A hinged guard over a contactor's front keeps fingers off the moving state indicator, which must stay visible. Millimetres from the hinge axis: x to the right, y up, z forward.
- Cover x = 0 to 43 and y = −14.5 to 1.3, in front of a land at z = 0. Along the hinge, up to x = 1.45, the land is sunk to z = −1.5. Left of x = 3 it stops at y = −13; below that, and everywhere above y = 1.5, the housing stands 0.8 in front of it. Beyond that, nothing limits the front except a total height of about 2.
- Hinge: three fixed hooks, 1.2 wide, at y = 0.6, −5.8 and −12.2, each with a 1.8 bore. A 1.3 slot opens forward from each bore, from x = −0.45 to 0.85; at the top hook it is mirrored.
- It is put on at 160° open, and must not fall off when shut or half open.
- Shut, it catches behind an edge at x = 38.7, z = −8, through a slot that reaches x = 41 and spans y = −13 to −9.
- Opened by a fingertip, without tools.

Seeing the indicator calls for a clear plastic, and a snap catch calls for a tough one, so I mould it in PC with a polished tool. The pane is 1.2 mm thick.

Along the hinge runs a 2.6 mm barrel, cut back to 1.6 mm pins where the hooks sit. Each pin has a flat 0.3 mm from its axis, which leaves 1.1 mm. At 160° the flats line up with the 1.3 mm slots and the shield drops in; more than about 12° from there, the pin is too thick to leave.

The catch is an arm 3.6 mm wide and about 1.15 mm thick, with a 0.8 mm bead. Bent over 8.1 mm it strains 1.5 × 1.15 × 0.8 / 8.1² = 2.1 %, and takes 4 to 5 N sideways. Its pointed end is 0.4 mm thick at the tip, to find the slot. At 0.8 mm the outer corner would swing out to x = 40.94, 0.06 mm inside the slot's end, and the hinge alone has 0.1 mm of play; at 0.4 mm the arm clears by 0.3 mm.

Bending stretches the corner between the arm and the pane, and PC cracks from sharp corners, so the root has a 0.5 mm radius on both sides. On an arm square to the pane, that radius would run 0.2 mm into the slot's edge at x = 38.7. So the root is set 0.5 mm to the right, and the arm leans back to the edge that it catches behind. The radii then clear the slot by 0.28 mm on the left and 0.4 mm on the right.

A notch in the lower edge would give a fingertip nothing to lift by: the land lies 0.1 mm behind the pane there, and the bead's 55° face takes 10 to 15 N to draw out. So the pane has a lip 9 mm wide that reaches down to y = −16. Below y = −14.5 the housing steps back 7 mm, so a fingertip fits behind the lip. The hole over a terminal screw begins at y = −16.2, so the lip leaves the screwdriver its way.

The model, in CadQuery:

```python
"""Shield. Built about its hinge."""

import math
import cadquery as cq

HALF_W = 22.5
PLAY = 0.2
NOSE_Y = 14.5
LAND_Z = 92.7
AUX_PITCH = 10.7
COIL_X = 1.5 * AUX_PITCH
WINDOW_Y = (-4, 1.5)
SHIELD_T, HINGE_X, BARREL_D, PIN_D, HINGE_END = 1.2, -20.5, 2.6, 1.6, -13
CLIPS, CLIP_W = (0.6, -5.8, -12.2), 1.2
SHIELD_FITTED = 160
PIN_FLAT = 0.3
FLAT_SIDES = (-1, 1, 1)
TAB_X, TAB_Y, TAB_Z, TAB_BEAD = (18.2, 19.4), (-12.8, -9.2), 84.7, 0.8
TAB_CREST, TAB_POINT, TAB_GATHER = TAB_Z - TAB_BEAD / math.tan(math.radians(55)), 2.2, 1.3
ROOT_R, ROOT_SET = 0.5, 0.5  # the arm's root: its radius, and how far it stands right of the slot's edge
LIP_W, LIP_Y = 9, -16  # finger lip; a terminal screw's hole begins at y = -16.2


def about(width, middle=0):
    return middle - width / 2, middle + width / 2


def both(half):
    return -half, half


def side(sign, span):
    return sorted(sign * v for v in span)


def box(x, y, z):
    """A block between three spans, too shallow to need draft."""
    return (
        cq.Workplane("XY")
        .box(x[1] - x[0], y[1] - y[0], z[1] - z[0], centered=False)
        .translate((x[0], y[0], z[0]))
    )


def wedge(x, corners):
    """A (y, z) outline extruded over a span of x."""
    return cq.Workplane("YZ").workplane(offset=x[0]).polyline(corners).close().extrude(x[1] - x[0])


top, face = WINDOW_Y[1] - PLAY, BARREL_D / 2
right = HALF_W - HINGE_X
hinge_length = top - HINGE_END - PLAY
lip = about(LIP_W, COIL_X - HINGE_X)

shield = (
    cq.Workplane("XY")
    .workplane(offset=face)
    .polyline([
        (0, top),
        (0, HINGE_END + PLAY),
        (3.2, HINGE_END + PLAY),
        (3.2, -NOSE_Y),
        (lip[0], -NOSE_Y),
        (lip[0], LIP_Y),
        (lip[1], LIP_Y),
        (lip[1], -NOSE_Y),
        (right, -NOSE_Y),
        (right, top),
    ])
    .close()
    .extrude(-SHIELD_T)
    .edges("|Z")
    .edges(cq.selectors.BoxSelector((10, -20, 0), (50, 5, 2)))  # all corners but those by the hinge
    .fillet(0.6)
)

barrel = cq.Workplane("XZ").workplane(offset=-top).circle(face).extrude(hinge_length)
shield = shield.union(barrel)
for y in CLIPS:
    shield = shield.cut(box((-2, 2.3), about(CLIP_W + 2 * PLAY, y), both(2)))

pin = cq.Workplane("XZ").workplane(offset=-top).circle(PIN_D / 2).extrude(hinge_length)
shield = shield.union(pin)
for y, s in zip(CLIPS, FLAT_SIDES):
    flat = box(side(s, (PIN_FLAT, 1)), about(CLIP_W + 2 * PLAY, y), both(1))
    shield = shield.cut(flat.rotate((0, 0, 0), (0, 1, 0), SHIELD_FITTED - 180))

x, crest = TAB_X[0] - HINGE_X, TAB_CREST - LAND_Z  # spring catch of about 5 N; its point finds the slot
tip = crest - TAB_POINT
root = face - SHIELD_T + 0.01  # just inside the pane, so that the radii run into it
tab = (
    cq.Workplane("XZ")
    .workplane(offset=-TAB_Y[1])
    .polyline([
        (x - 1, face),
        (x - 1, root),
        (x + ROOT_SET, root),
        (x, TAB_Z - LAND_Z),
        (x - TAB_BEAD, crest),
        (x, tip),
        (x + 0.4, tip),
        (x + 1.1, crest),
        (TAB_X[1] - HINGE_X + ROOT_SET, root),
        (x + 3, root),
        (x + 3, face),
    ])
    .close()
    .extrude(TAB_Y[1] - TAB_Y[0])
    .edges("|Y")
    .edges(cq.selectors.BoxSelector((x, -20, root - 0.1), (x + 2, 0, root + 0.1)))  # both sides of the root
    .fillet(ROOT_R)
)
shield = shield.union(tab)
for y, s in zip(TAB_Y, (1, -1)):
    shield = shield.cut(wedge(about(4, x), [(y, crest), (y, tip), (y + s * TAB_GATHER, tip)]))

result = shield
```
